The hub turns a glass tube, through which solvent vapour passes, at up to 280 rpm. Lengths in mm from the rear face of the rear bearing, toward the flask.
- Glass tube: 22 across, running right through; its far end must be centred in the hub.
- Bearings: two 6006 (30 × 55 × 13), at 0 to 13 and 23 to 36.
- Toothed pulley: bore 30, at 43 to 62, with a set screw.
- A slit plastic sleeve, tapering 1:5 on diameter from 23.7 at 86, is pushed in to grip the tube.
- The lock ring that pushes it has an M30 × 1.5 thread, begins at 70 and carries a radial screw at 76 that presses on the hub.
- A 6 mm pin comes in radially at 18 to hold the hub while the ring is turned; it moves from radius 19 to 15.
- A fixed flange stands at −5.
- A 13 N flask hangs at 262.
- 2,000 a year.

Everything here is concentric, so the hub is turned, in stainless 303 because solvent may reach it. Bearing seats and cone are cut in one chucking, which keeps the glass running true.

The 22.5 mm bore clears the tube and opens at the front into a 1:5 cone for the sleeve. The far end of the tube is centred by an O-ring in a groove of 25.3 mm; a 2 mm cord is squeezed about 17 % there.

A collar 36 mm across separates the bearings, which are pressed on from either end. Their seats are 30.012 mm, while the nose is 29.96 mm, so the front bearing slides freely until it reaches its seat. Four blind holes in the collar take the pin, so it engages within a quarter turn.

The wall is thinnest at the mouth of the cone, about 1.6 mm under the thread, and 2.5 mm at the thread's relief. There the flask bends it with 13 × 181 = 2,350 N·mm, about 2 MPa, so the flask's weight does not set the size.

The part in CadQuery (millimetres):

```python
"""Hub. Its axis is z, toward the flask; the rear face of the rear bearing, the brief's zero, is at z = -26."""

import cadquery as cq

BEARINGS = (-26, -3)
BEARING_W = 13
HUB_D = 30
HUB_END = 66
FLOOR = 10
LOCK_AT = -8
LOCK_D = 6
LOCK_DEPTH = 2.6
COLLAR_R = 18


def turned(points):
    """Revolves a section of (radius, height)."""
    return cq.Workplane("XZ").polyline(points).close().revolve(360, (0, 0, 0), (0, 1, 0))


def drilled(d, depth, mouth):
    """A blind hole with its drill point, against the frame's z."""
    return turned([(0, -depth - 0.3 * d), (d / 2, -depth), (d / 2, 0), (0, 0)]).val().moved(mouth)


def radial(r, angle, z):
    """A frame on a cylinder, with its z pointing outward."""
    return cq.Location((0, 0, 0), (0, 0, 1), angle) * cq.Location((r, 0, z), (0, 1, 0), 90)


HUB_SEAT, HUB_FREE = HUB_D / 2 + 0.006, HUB_D / 2 - 0.02
HUB_NOSE = [(14, HUB_END), (HUB_FREE, HUB_END - 1), (HUB_FREE, 56), (13.9, 56), (13.9, 53), (HUB_FREE, 53), (HUB_FREE, FLOOR + 2),
            (HUB_SEAT, FLOOR), (HUB_SEAT, BEARINGS[1]), (COLLAR_R, BEARINGS[1])]
HUB_TAIL = [(COLLAR_R, BEARINGS[0] + BEARING_W), (HUB_SEAT, BEARINGS[0] + BEARING_W), (HUB_SEAT, BEARINGS[0] + 1), (14.5, BEARINGS[0])]
HUB_BORE = [(11.25, BEARINGS[0]), (11.25, HUB_END - 12), (12.45, HUB_END)]
HUB_GROOVE = (25.3, -22.4, -19.6)  # its O-ring, squeezed 17 %, centres the tube's far end
LOCK_HOLES = [radial(COLLAR_R, angle, LOCK_AT) for angle in range(0, 360, 90)]

groove_d, groove_start, groove_end = HUB_GROOVE
groove = cq.Workplane("XY", origin=(0, 0, groove_start)).circle(groove_d / 2).extrude(groove_end - groove_start)

result = turned(HUB_NOSE + HUB_TAIL + HUB_BORE).cut(groove)
for mouth in LOCK_HOLES:
    result = result.cut(drilled(LOCK_D + 0.2, LOCK_DEPTH, mouth))
```
